A robot's cast foot is bolted to a welded steel stand. This part is the stand's upper end, on which the foot bears. Datum: the swivel axis, at the bearing face.

- Above: a foot 375 mm square, held by four M16 bolts with nuts on a 335 mm square. Two 12 mm pins stand 130 mm either side of the axis, 170 mm toward one edge.
- The foot has milled pads 200 mm from the axis on three sides. Fences must reach them.
- The foot bears from 108 mm radius outward. Screws and a grease drain within 74 mm radius are reached from below.
- Below: a steel pipe, 273 × 8 mm, welded on centrally.
- Loads: about 4.5 kN m of tilting; 9.5 kN m about the axis in a crash.
- Indoors, in a welding shop.
- 400 a year.

The foot needs a flat seat, on a part that welding will distort. I cut the plate by laser from 20 mm S235, weld it to the pipe and then face it to 18 mm. The bolt and pin holes are finished after welding too.

At 390 mm square it carries the whole foot, yet stays 5 mm behind the milled pads, so fences reach them. The 200 mm central hole leaves the screws and drain open, and its edge lies inside the foot's bearing ring.

Tilting over a corner loads one bolt with 4,500 / (2 × 0.237) = 9.5 kN, 100 mm outside the pipe. The plate is about 278 mm wide there, so the stress is 950,000 / (278 × 18² / 6) = 63 MPa, well within S235.

The bolt holes are 18 mm, for easy fitting. The two 12 mm pins locate the foot.

The model, in build123d:

```python
"""Top plate. Z = 0 is its underside, on the swivel axis; the bearing face, the brief's datum, is at Z = 18."""

import math
from build123d import *

Z = Vector(0, 0, 1)
HERE = Location()
CUT = Mode.SUBTRACT


def grid(width, height, centre=(0, 0)):
    return tuple((centre[0] + i * width / 2, centre[1] + j * height / 2) for i, j in ((-1, -1), (1, -1), (1, 1), (-1, 1)))


def oblong(x0, x1, y0, y1, radius=0):
    return [(x0, y0, radius), (x1, y0, radius), (x1, y1, radius), (x0, y1, radius)]


def square(size, radius=0):
    return oblong(-size / 2, size / 2, -size / 2, size / 2, radius)


FOOT_HOLES = grid(335, 335)
FOOT_PINS = ((-130, -170), (130, -170))
FOOT_PIN = 12
TOP_THICK = 18
TOP_PLATE = 390


def corners(points):
    """For each corner of an outline: where its arc starts, its middle and where it ends (one point, if it is sharp)."""
    out = []
    for before, here, after in zip(points[-1:] + points[:-1], points, points[1:] + points[:1]):
        p, radius = Vector(*here[:2]), here[2] if len(here) > 2 else 0
        a, b = (Vector(*before[:2]) - p).normalized(), (Vector(*after[:2]) - p).normalized()
        half = math.acos(max(-1, min(1, a.dot(b)))) / 2
        out.append((p + a * (radius / math.tan(half)), p + (a + b).normalized() * (radius / math.sin(half) - radius), p + b * (radius / math.tan(half))) if radius else (p,))
    return out


def sketch(points, at=HERE):
    turns, edges = corners(list(points)), []
    for here, after in zip(turns, turns[1:] + turns[:1]):
        if len(here) == 3:
            edges.append(Edge.make_three_point_arc(*here))
        if (after[0] - here[-1]).length > 1e-5:
            edges.append(Edge.make_line(here[-1], after[0]))
    face = Face(Wire(edges))
    return (face if face.normal_at().Z > 0 else -face).moved(at)


def spot(at, *point):
    return (at * Pos(*point)).position if point else at.position


def way(at, direction=Z):
    return spot(at, *direction) - at.position


def slab(points, z0, z1, at=HERE, mode=Mode.ADD):
    extrude(sketch(points, at * Pos(0, 0, z0)), z1 - z0, dir=way(at), mode=mode)


def holes(diameter, points, z0, z1, at=HERE):
    add([Solid.make_cylinder(diameter / 2, z1 - z0).moved(at * Pos(x, y, z0)) for x, y in points], mode=CUT)


def plate(outline, thick, *rounds, windows=()):
    """A flat sheet piece. rounds: (diameter, points)."""
    with BuildPart() as sheet:
        slab(outline, 0, thick)
        for window in windows:
            slab(window, 0, thick, mode=CUT)
        for diameter, points in rounds:
            holes(diameter, points, 0, thick)
    return sheet.part


result = plate(square(TOP_PLATE, 12), TOP_THICK, (18, FOOT_HOLES), (200, [(0, 0)]), (FOOT_PIN, FOOT_PINS))
```
